The front left corner of a press cabinet needs an outer covering that withstands chlorine dust and wipes clean. It lies on a 70 mm square steel post with 8 mm corner radii, starts 115 mm above the floor and reaches 715 mm up to the folded edge of the deck; low on both sides it meets 1.5 mm sills flush, 71.5 mm from the cabinet's corner. Two hinges of a 5.5 kg door sit on its front face, centred 191 and 599 mm above its lower end, each with three M4 screws 27 mm apart that run into the post 58 mm from the corner; 60 are needed a year.

Chlorine dust would collect in a seam at the corner, so one sheet covers both faces: an angle of 71.5 x 71.5 mm, 715 mm long, with a single bend. I laser-cut and fold it from 304 stainless. It is stitched to the post and passivated afterwards, because welding spoils the surface's resistance.

The sheet is 1.5 mm thick, like the sills, so that the faces run on flush. It needs no stiffness of its own: the post backs it, and the hinge screws clamp it between hinge and post. The inside bend radius of 1.5 mm stays clear of the post's rounder corner, so both legs lie flat.

Six holes of 4.5 mm let the M4 screws through with 0.25 mm a side. The threads are in the post, and the door's weight goes there.

CAD program (OpenSCAD, mm):

```openscad
// Left hinge skin. Its front face lies on z = 0: x runs right from the cabinet's corner,
// y down from the middle of the skin's height, z back into the cabinet.

$fn = 96;

SIDES = [-1, 1];
CLEAR_M4 = 4.5;
SKIRT_Z = 115;
DECK_Z = 900;
SKIN = 1.5;
DECK_FOLD = 70;
SILL_H = 75;
OPENING_Z1 = DECK_Z - DECK_FOLD;
POST = 70;
CORNER = SKIN + POST;
GAP = 3;
DOOR_HINGE_SPAN = 408;
HINGE_HOLE_X = 15;
HINGE_HOLE_STEP = 27;

hinge_side = 1;
height = OPENING_Z1 - SKIRT_Z;
eps = 0.01;

function arc(c, r, a0, a1, n = 24) =
    [for (i = [0 : n]) let (a = a0 + (a1 - a0) * i / n) c + r * [cos(a), sin(a)]];

// A square fold of inside radius t, with its outer corner at the origin.
module angle_profile(size, t = SKIN) {
    outer = 2 * t;
    centre = [outer, outer];
    polygon(concat(
        arc(centre, outer, 180, 270),
        [[size, 0], [size, t]],
        arc(centre, outer - t, 270, 180),
        [[t, size], [0, size]]
    ));
}

module hinge_holes(span) {
    for (i = SIDES, k = [-1 : 1])
        translate([0, i * span / 2 + k * HINGE_HOLE_STEP, -eps])
            cylinder(d = CLEAR_M4, h = SKIN + 2 * eps);
}

difference() {
    rotate([90, 0, 0])
        linear_extrude(height, center = true)
            angle_profile(CORNER);
    translate([CORNER + GAP / 2 - HINGE_HOLE_X, -hinge_side * SILL_H / 2, 0])
        hinge_holes(DOOR_HINGE_SPAN);
}
```
